- Clamps both ends of a toothed belt, 15 mm wide, in a holder on a linear slide.
- The two belt ends meet end to end in the holder's slot, each gripped over 18 mm. Their teeth lie in grooves in one wall; the pad presses on their backs.
- Between belt back and far wall there is 4.4 mm. The slot is 37 mm long and open at the top, from where first the pad and then the belt's ends are put in.
- Datum: slot floor and mid-length. Two M4 set screws come through the far wall 6 mm either side of the middle, 6.1 mm above the floor.
- The floor exists only over the middle 22 mm. Beyond it the slot is open for another 4.3 mm downward.
- Each screw presses with about 750 N. The belt pulls lengthwise with up to 220 N, in both directions.
- 1,200 a year.

Two screw points must become an even pressure over 36 mm of belt, and the pad must not creep along with the belt.

I take 3 mm stainless 304 sheet, laser-cut and tumbled; it needs no plating. The pad is 36 mm long and 15.5 mm high, just over the belt's width. Each end reaches 12 mm beyond its screw. With 1,500 N spread over 36 mm, the bending there is 41.7 × 12² / 2 = 3,000 N mm, or 129 MPa in 3 mm sheet. In 2 mm it would be 290 MPa, above the steel's yield point. The 3 mm also leaves 1.4 mm of slack for laying the belt's ends in beside the pad.

Both ends have a leg 1.4 mm longer than the middle. The legs straddle the 22 mm floor with 0.4 mm to spare on each side, so the floor's ends stop the pad from sliding with the belt.

CAD program (CadQuery, mm):

```python
"""Belt pad. The origin is at mid-length, 7.75 above the slot's floor, on the belt's back; Y points down, Z to the set screws."""

import cadquery as cq

BELT_W = 15
HOLDER_L = 37
PAD_T = 3
HOLDER_FOOT = 22
PAD_LEG = 1.4

edge, leg, end = (BELT_W + 0.5) / 2, HOLDER_FOOT / 2 + 0.4, (HOLDER_L - 1) / 2

plate = (
    cq.Workplane("XY", origin=(0, -edge, 0))
    .box(2 * end, 2 * edge + PAD_LEG, PAD_T, centered=(True, False, False))
    .edges("|Z")
    .fillet(1)
)

# its legs straddle the holder's foot
foot = cq.Workplane("XY", origin=(0, edge, 0)).box(2 * leg, PAD_LEG, PAD_T, centered=(True, False, False))

result = plate.cut(foot)
```
